On top of a robot arm's pedestal, this ring joins the column to the stack that carries the base drive. Below it is a tube of 165 mm outside diameter and 145 mm bore, with eight M5 threads in its end on a 155 mm circle; above it lies a spacer ring of 185 mm outside and 145 mm bore, through which a 144.9 mm spigot reaches 2 mm down into this part, and the same eight screws clamp everything. The joint sees up to 250 N m of overturning and 157 N m of twist, or 280 N m of twist in a crash against the end stop, in a dry laboratory, the spacer must sit no more than 8 mm above the tube's end, and two are needed a year.

The ring has to centre on the tube, centre the spigot and pass the screw load. I turn it from 6061 tube in two chuckings, since every surface but the holes is round, and anodise it.

Its underside has a seat of 165.3 mm, 1.5 mm deep, which drops over the tube's end. That leaves 6.5 mm between tube and spacer. The bore is 145 mm to H8, so the spigot has at least 0.1 mm of play. The outside is 185 mm, flush with the spacer, with 1 mm chamfers.

Eight plain 5.5 mm holes let the screws reach the tube's threads. Overturning pulls the most loaded screw with about 4 × 250/(8 × 0.155) = 810 N, which is little for an M5.

CAD program (CadQuery, mm):

```python
"""Top flange."""

import cadquery as cq

EDGE = 0.5
CLEAR = {2.5: 2.9, 3: 3.4, 4: 4.5, 5: 5.5, 6: 6.6, 8: 9}
TUBE_D = 165
TUBE_BORE = 145
TUBE_SEAT_D, TUBE_SEAT = 165.3, 1.5
TUBE_SCREWS, TUBE_PHASE = 8, 22.5
TOP_D = 185
TOP_T = 8

seat = cq.Workplane("XY").circle(TUBE_SEAT_D / 2).extrude(TUBE_SEAT)

result = (
    cq.Workplane("XY")
    .circle(TOP_D / 2)
    .circle(TUBE_BORE / 2)
    .extrude(TOP_T)
    .cut(seat)
    # outer rims
    .edges("%CIRCLE")
    .edges(cq.selectors.RadiusNthSelector(-1))
    .chamfer(1)
    # both ends of the bore
    .edges("%CIRCLE")
    .edges(cq.selectors.RadiusNthSelector(0))
    .chamfer(EDGE)
    # mouth of the tube seat
    .faces("<Z")
    .edges(cq.selectors.RadiusNthSelector(0))
    .chamfer(EDGE)
    # tube screws
    .faces(">Z")
    .workplane(origin=(0, 0, TOP_T))
    .polarArray((TUBE_D + TUBE_BORE) / 4, TUBE_PHASE, 360, TUBE_SCREWS)
    .hole(CLEAR[5])
)
```
